- The ring joins the magnets of a drone's outer-rotor motor to its cap and closes their magnetic circuit.
- Heights are measured down from the cap's shoulder, which is 174 mm across.
- Cap: a lip of 167.94 mm diameter reaches 5 mm down.
- Magnets: a set of 42, outside diameter 167.9 mm, from 5 to 32 mm. Each is 10.7 mm wide.
- The fixed motor base, 172 mm across, begins at 38 mm. Water must get out above it.
- Torque 30 N m, speed up to 2,400 rpm.
- Rain, dust, hosing.
- 480 a year.

Flux from each magnet must turn round to its neighbours, so the ring has to be magnetic: mild steel, not aluminium. Half of a magnet's width, 5.3 mm, feeds the wall on each side. If the magnet faces work at 0.9 T, an assumption to be checked, a 3 mm wall carries 0.9 x 5.3 / 3 = 1.6 T, still below saturation.

Turning from seamless tube gives a round 168 mm bore for the bonded magnets and lip, and an outside of 174 mm, flush with the cap. Small chamfers lead the lip in and leave 4 mm of bond: 30,000 / (84 x 2,111 mm2) = 0.17 MPa, very little for an adhesive. At 36 mm long, the ring covers the magnets by 4 mm and leaves a 2 mm slit above the base for water. Paint keeps rust off the steel. The whole bore must be masked: the lip has only 0.03 mm of room all round, and the magnets, which go in from below, 0.05 mm. Both are less than a coat of paint, and the adhesive needs bare steel. There the adhesive itself must cover the steel, between the magnets and in the 4 mm below them too.

The model, in build123d:

```python
"""Rotor ring. z points up; the cap's shoulder is at z = 41, the ring's top."""

from build123d import *

RING_R = 87
RING_BORE_R = 84
RING_Z = 5
CAP_Z = 41


def turned(profile, mode=Mode.ADD):
    """Revolves (radius, z) corners about z."""
    revolve(Plane.XZ * outline(profile), Axis.Z, mode=mode)


def outline(points, r=0, inset=0):
    """A polygon with round corners."""
    if sum(a[0] * b[1] - a[1] * b[0] for a, b in zip(points, points[1:] + points[:1])) < 0:
        points = points[::-1]
    with BuildSketch() as s:
        Polygon(*points, align=None)
        if r:
            fillet(s.vertices(), r)
        if inset:
            offset(amount=-inset)
    return s.sketch


def chamfered(r, z0, z1, c=0.5):
    return [(r - c, z0), (r, z0 + c), (r, z1 - c), (r - c, z1)]


RING_PROFILE = [(RING_BORE_R, RING_Z), *chamfered(RING_R, RING_Z, CAP_Z), (RING_BORE_R + 0.5, CAP_Z), (RING_BORE_R, CAP_Z - 0.5)]

with BuildPart() as p:
    turned(RING_PROFILE)

result = p.part
```
